Presses a climbing rope into the groove of a hoist's sheave, so that the rope can't slip.

- Rope: 10.5 mm, wet and gritty at times, running at 0.2 m/s.
- Sheave: 57 mm rim radius. Its wedge groove is 14.3 mm wide at the rim and narrows to 5.8 mm at a radius of 40.
- On a new rope the roller's face bears at a radius of 54.4 from the sheave's axis. As the rope wears it must follow 8 mm deeper.
- It turns on an 8 mm stainless pin in a sprung channel, 30.4 mm wide inside. The channel's floor lies 20.5 mm from the pin's axis.
- Force on the rope: 540 N.
- It can't be greased in service.
- One per hoist, 150 a year.

The groove sets the width. At a radius of 46.4, 8 mm deeper than on a new rope, it is 9.0 mm wide, so the pressing disc is 8 mm wide with 1 mm bevels.

Its radius lies between two limits. At full depth the hub, 13 mm across, must pass the sheave's rim, which asks for at least 57 + 6.5 − 46.4 = 17.1 mm. The channel's floor allows less than 20.5. I take 18, which leaves 0.9 mm at the rim and 2.5 at the floor.

The hub is 30 mm long, so it centres the disc in the channel with 0.2 mm at each end and spreads the load: 540 N / (8 × 30) mm² = 2.3 MPa. The roller turns at about 106 rpm, so the bore slides at only 0.04 m/s. Phosphor bronze runs on stainless steel under that load when wet, without a separate bush. The piece is turned from bar, and the bore is reamed to 8.1 mm.

The part in build123d (millimetres):

```python
"""Pinch roller."""

import math
from build123d import *

PINCH_R = 18


def outline(corners, plane=Plane.XY, inset=0):
    """A sketch through corners (u, v) or (u, v, radius), drawn in by inset."""
    points = [Vector(c[0], c[1]) for c in corners]
    turn = math.copysign(1, sum(a.cross(b).Z for a, b in zip(points, points[1:] + points[:1])))
    placed = []
    for k, corner in enumerate(corners):
        a, b = (points[k] - points[k - 1]).normalized(), (points[(k + 1) % len(points)] - points[k]).normalized()
        shift = Vector(-a.Y - b.Y, a.X + b.X) * (turn * inset / (1 + a.dot(b)))
        radius = corner[2] - inset * math.copysign(1, turn * a.cross(b).Z) if corner[2:] and corner[2] else 0
        placed.append((points[k] + shift, radius))
    with BuildSketch(plane) as shape:
        Polygon(*[(p.X, p.Y) for p, _ in placed[:: int(turn)]], align=None)
        for point, radius in placed:
            if radius > 0:
                fillet(shape.vertices().sort_by_distance(point)[0], radius)
    return shape.sketch


def turned(corners, mode=Mode.ADD, at=(0, 0)):
    """Feature: a section (radius, z) revolved about an upright axis."""
    section = outline([(at[0] + r, *rest) for r, *rest in corners], Plane.XZ.offset(-at[1]))
    return revolve(section, Axis((*at, 0), (0, 0, 1)), mode=mode)


PINCH_SECTION = [(4.05, -15), (6.5, -15), (6.5, -4), (PINCH_R - 1, -4), (PINCH_R, -3), (PINCH_R, 3), (PINCH_R - 1, 4), (6.5, 4), (6.5, 15), (4.05, 15)]
section = PINCH_SECTION

with BuildPart() as piece:
    turned(section)

result = piece.part
```
